It joins a motor to a bait boat's propeller shaft inside a closed pod that is assembled blind, by pushing the two halves together.

Distances run aft from the motor's mounting face, along the common axis:
- Motor shaft: 2.3 mm round, plain, ending at 12 mm.
- Two screw heads near the motor end at 4.1 mm; their inner edges are 5.5 mm from the axis.
- Propeller shaft: 4 mm, starting at 13 mm with a flat tang 2.2 mm thick and 5 mm long.
- A clip on that shaft starts at 19.2 mm. The housing leaves at least 16 mm across up to 17 mm.
- Torque: 10 N mm running, 16 N mm at the most, both ways, at 6,000 rpm.
- No propeller thrust may reach the motor, and small errors of alignment must not load its bearings.
- 40,000 a year.

Blind assembly and no thrust both point to a sliding joint, so I give the coupling a fork that the shaft's tang slips into. The slot is 2.5 mm wide for the 2.2 mm tang, which allows slight misalignment. Its floor is level with the end of the motor's shaft, 1 mm short of the tang, so nothing pushes endwise. The tang is engaged over 4 mm.

At the other end a 2.28 mm bore is pressed on the 2.3 mm shaft over about 7 mm. Even at 10 MPa of pressure and a friction of 0.1 that holds 60 N mm, against 16 needed, and it leaves no grub screw to work loose or unbalance it.

The body is 7 mm across and 12.5 mm long. It starts 0.4 mm clear of the screw heads and ends well before the clip. Free-cutting brass is quick to turn and ream, runs well against a stainless tang and does not rust. The slot is milled.

CAD program (CadQuery, mm):

```python
"""Coupling. It is pressed on until the motor's shaft is flush with the floor of its fork, and passes torque but no thrust.

Its fore end is at z = 0, 4.5 aft of the motor's mounting face, and z runs aft. POD_END (that face) and COUPLING_X (the coupling's fore end) are counted from the boat's bow.
"""

import cadquery as cq

POD_END = 397
COUPLING_X, COUPLING_L, COUPLING_D, MOTOR_BORE = 401.5, 12.5, 7, 2.28
FORK_W = 2.5
MOTOR_SHAFT_L = 12

r, bore = COUPLING_D / 2, MOTOR_BORE / 2
coupling = (
    cq.Workplane("XZ")
    .polyline([(bore + 0.3, 0), (r - 0.4, 0), (r, 0.4), (r, COUPLING_L - 0.4), (r - 0.4, COUPLING_L), (FORK_W / 2 + 0.6, COUPLING_L), (bore, COUPLING_L - FORK_W / 2 - 0.6 + bore), (bore, 0.3)])
    .close()
    .revolve(360, (0, 0), (0, 1))
)
fork = (
    cq.Workplane("XY", origin=(0, 0, POD_END + MOTOR_SHAFT_L - COUPLING_X))
    .box(FORK_W, 2 * COUPLING_D, COUPLING_L, centered=(True, True, False))
)

result = coupling.cut(fork)
```
